Where a robot's upper arm tube meets a joint, a ring of screws has to be covered, and a technician must be able to uncover it by hand. Measured from the joint's Ø116 face, a Ø112 flange stands 6 mm high, with ten screw heads on it that reach 10 mm high and 53.8 mm from the axis. The Ø90 painted tube rises from the middle, and a notch in its side runs up to 13.5 mm. The cover carries no load but gets knocked by people and printer doors, and is wiped with cleaner. It has to stay put in every position of the arm. There are two such places on an arm, so 4,000 covers a year.

A soft part can hold itself on, so the band needs no fastener. I mould it in TPE with a 2.4 mm wall, which thickens to about 3.2 mm at the lip. Its upper lip has a bore of Ø88 on the Ø90 tube; the stretch of about 2% grips in any position, and a hand can still slide it along.

From the joint's face it runs nearly straight for 11 mm at Ø117, past the screw heads, then tapers to the tube at 26 mm. The inside is about Ø112 beside the heads, so they have 2 mm of room, and the notch is covered as well.

The inside only widens toward the open end, so a plain core draws out and the mould needs no slides.

The model, in CadQuery:

```python
"""Band. Hides a flange's screws, and grips the tube with its lip."""

import cadquery as cq

ARM_R = 45
BAND_R, BAND_STRAIGHT, BAND_H, BAND_WALL = 58.5, 11, 26, 2.5


def section(points):
    """A half section to revolve. A point is (r, z), or (r, z, size) with its corner rounded."""
    outline = [p[:2] for p in points]
    sketch = cq.Sketch().polygon(outline + outline[:1])
    for r, z, size in (p for p in points if len(p) == 3):
        sketch = sketch.reset().vertices(cq.selectors.NearestToPointSelector((r, z, 0))).fillet(size)
    return sketch.reset()


lip = ARM_R - 1
ring = (
    cq.Workplane("XZ")
    .placeSketch(section([(BAND_R - BAND_WALL + 0.1, 0), (BAND_R, 0), (BAND_R - 0.1, BAND_STRAIGHT, 2), (ARM_R + 1.5, BAND_H, 0.8), (lip, BAND_H), (lip, BAND_H - 2),
                          (BAND_R - BAND_WALL, BAND_STRAIGHT - 0.8, 1)]))
    .revolve(360, (0, 0, 0), (0, 1, 0))
)

result = ring
```
